- Sits between two small ball bearings on an upright gear shaft in a robot's wrist.
- Datum: the shoulder at the top of a 19.02 mm bore, measured downward.
- Bearings: 10 × 19 × 5, at 0 to 5 and 45 to 50. Their outer rings are 16.3 mm inside.
- Both slide in the bore. The upper outer ring has to be held firmly against the shoulder.
- The only access is an M5 thread through the wall, square to the bore, at 20.
- A 12 mm sleeve turns with the shaft inside, at up to 4,300 rpm.
- Thrust from the gears: about 28 N. Grease all round.
- It must work at any angle about its axis.
- One per robot, 400 a year.

A screw from the side has to push the upper bearing upward, so the spacer needs a slope for it. A groove runs all round, 2 mm deep with 45° flanks, and makes the part free to sit at any angle. It begins 13.2 mm from the upper end. There a cone point with a flat of 1.2 mm goes 1.2 mm deep, touches only the upper flank and has 1.9 mm to spare at the lower one. Tightening such a screw lifts the spacer and clamps the upper ring.

The groove's place also allows for a sharper point. M5 cone points with a flat of 0.5 mm are common, and with the groove 0.5 mm higher, one would have to go 2.05 mm deep to touch the flank. It would land on the floor first, press on the thinnest wall and leave the upper ring loose. Here it touches the flank at 1.55 mm, and even a point with no flat stays 0.2 mm off the floor.

It is turned from C45 bar: 18.9 mm outside, to slide in the bore, and 40 mm long, to fill the gap between the bearings. The 12.5 mm bore clears the turning sleeve by 0.25 mm all round. Under the groove 1.2 mm of wall remains. The screw loads the spacer far more than the gears do: at 0.5 N m it presses with about 0.5 / (0.2 × 0.005) = 500 N. On the upper flank, the 3.2 mm wall above the groove takes this. Counted as a ring only 6 mm long, it is bent to about 120 N/mm², and C45 yields at about 300. After friction roughly half the force, 250 N, clamps the ring, against 28 N of thrust. So the screw is tightened to 0.5 N m, no more, and set with thread locker.

Each end is bored out to 16 mm, 1 mm deep, so that it touches only the outer rings.

CAD program (CadQuery, mm):

```python
"""Bearing spacer. z = 0 is its upper end, 5 below the bore's shoulder; z runs downward in the wrist."""

import cadquery as cq

UPRIGHT_BEARING = (10, 19, 5)
J6_CHAMBER_Z = -80
UPRIGHT_TOP = -30
SPACER_PIN_Z = -50


def spin(profile):
    """Revolves (radius, height) points about Z."""
    return cq.Workplane("XZ").polyline(profile).close().revolve(360, (0, 0, 0), (0, 1, 0))


SPACER_R, SPACER_L, SPACER_PIN = (UPRIGHT_BEARING[1] - 0.1) / 2, UPRIGHT_TOP - J6_CHAMBER_Z - 2 * UPRIGHT_BEARING[2], UPRIGHT_TOP - UPRIGHT_BEARING[2] - SPACER_PIN_Z
SPACER_BORE = 12.5
CONE_TIP = 0.6
CONE_SUNK = 1.2  # with that tip; a sharper point goes up to 0.6 deeper, and must stay off the groove's floor
SPACER_PROFILE = [(8, 0), (SPACER_R, 0), (SPACER_R, SPACER_L), (8, SPACER_L), (8, SPACER_L - 1), (SPACER_BORE / 2, SPACER_L - 1), (SPACER_BORE / 2, 1), (8, 1)]
SPACER_GROOVE = [(SPACER_R - sunk, SPACER_PIN - CONE_TIP - CONE_SUNK + along) for along, sunk in ((0, 0), (2, 2), (3.5, 2), (5.5, 0))]

spacer = spin(SPACER_PROFILE).cut(spin(SPACER_GROOVE))

result = spacer
```
